A steering actuator has to turn two wheels of a delivery robot in opposite senses through two tie rods, and needs the piece between its flange and the rods. From the output's axis on the flange's face, with angles from straight ahead toward the wheels, the flange has a 20 mm pilot 3 mm high, four M5 threads at 0, 90, 180 and 270° and two 5 mm pin holes at 45 and 225°, all on a 36 mm circle; the rods' M10 screws stand at a radius of 75 mm, at −82 and 119°, and the rods' middles run 19 mm above the face. It swings from −60 to 30°, and a slipping clutch limits it to 60 Nm, which in one rod makes 800 N across the radius to its screw and, at full swing, 1.3 kN along it; a fixed casting lies 7 mm below the face, spray and grit are usual, and 600 are needed a year.

The rods' screws need threads in the crank itself, because a nut underneath would foul the casting 7 mm below. That decides for steel: 10 mm of S355 gives an M10 thread one diameter of grip, and holds pressed pins well.

The outline is two tapered arms, 56 mm across at the hub and 24 mm at each rod. A 22 mm hole lightens each arm. Beside it 17 mm of width is left. A rod runs 14 mm above the plate's middle, so 1.3 kN along the arm bends it with 18 Nm: 6 × 18,000 / (17 × 10²) = 64 MPa, far below this steel's limit.

A dowel and a diamond pin, pressed into 4.98 mm holes, slide into the flange and carry the torque. The four M5 screws only clamp. The centre hole is 20.5 mm, loose on the pilot, so it does not compete with the pins.

The plate is laser cut; the small holes and threads are drilled in a jig and the pin holes reamed. Bare S355 rusts in spray, so the crank is then painted, with threads, pin holes and clamped faces masked.

The part in CadQuery (millimetres):

```python
"""Crank. The rod at -82 degrees turns one wheel with it, the rod at 119 degrees the other wheel against it. A dowel and a diamond pin, pressed into it, slide into the drive's flange and carry the torque."""

import math
import cadquery as cq

CLEAR = {3: 3.4, 4: 4.5, 5: 5.5, 6: 6.6, 8: 9, 10: 10.5}  # ISO 273
PRESS = 0.02
LEVER_R = 75
LEVER_SKEW = 8
STEER_DOWEL = (5, 16)
CRANK_SCREW_R = 18
CRANK_T = 10
CRANK_PINS = (LEVER_SKEW - 90, 119)
CRANK_HOLE = (22, 42)
GAP = 0.5


def polar(radius, angle):
    return radius * math.cos(math.radians(angle)), radius * math.sin(math.radians(angle))


def link_outline(first, second, length, angle):
    """Two circles, at the origin and along x, joined by their tangents."""
    turn = math.degrees(math.acos((first - second) / length))
    x1, y1 = polar(first, turn)
    x2, y2 = polar(second, turn)
    return (
        cq.Workplane("XY")
        .transformed(rotate=(0, 0, angle))
        .moveTo(x1, y1)
        .threePointArc((-first, 0), (x1, -y1))
        .lineTo(length + x2, -y2)
        .threePointArc((length + second, 0), (length + x2, y2))
        .close()
    )


CRANK_SCREWS = [polar(CRANK_SCREW_R, a) for a in range(0, 360, 90)]
CRANK_PILOT, CRANK_DOWELS = 20, [polar(CRANK_SCREW_R, a) for a in (45, 225)]

first_arm, second_arm = (link_outline(28, 12, LEVER_R, angle).extrude(CRANK_T) for angle in CRANK_PINS)

crank = (
    first_arm.union(second_arm)
    .faces(">Z")
    .workplane(origin=(0, 0, 0))
    .pushPoints([polar(CRANK_HOLE[1], angle) for angle in CRANK_PINS])
    .hole(CRANK_HOLE[0])
    .pushPoints([(0, 0)])
    .hole(CRANK_PILOT + GAP)
    .pushPoints(CRANK_SCREWS)
    .hole(CLEAR[5])
    .pushPoints(CRANK_DOWELS)
    .hole(STEER_DOWEL[0] - PRESS)
    .pushPoints([polar(LEVER_R, angle) for angle in CRANK_PINS])
    .hole(10)
)

result = crank
```
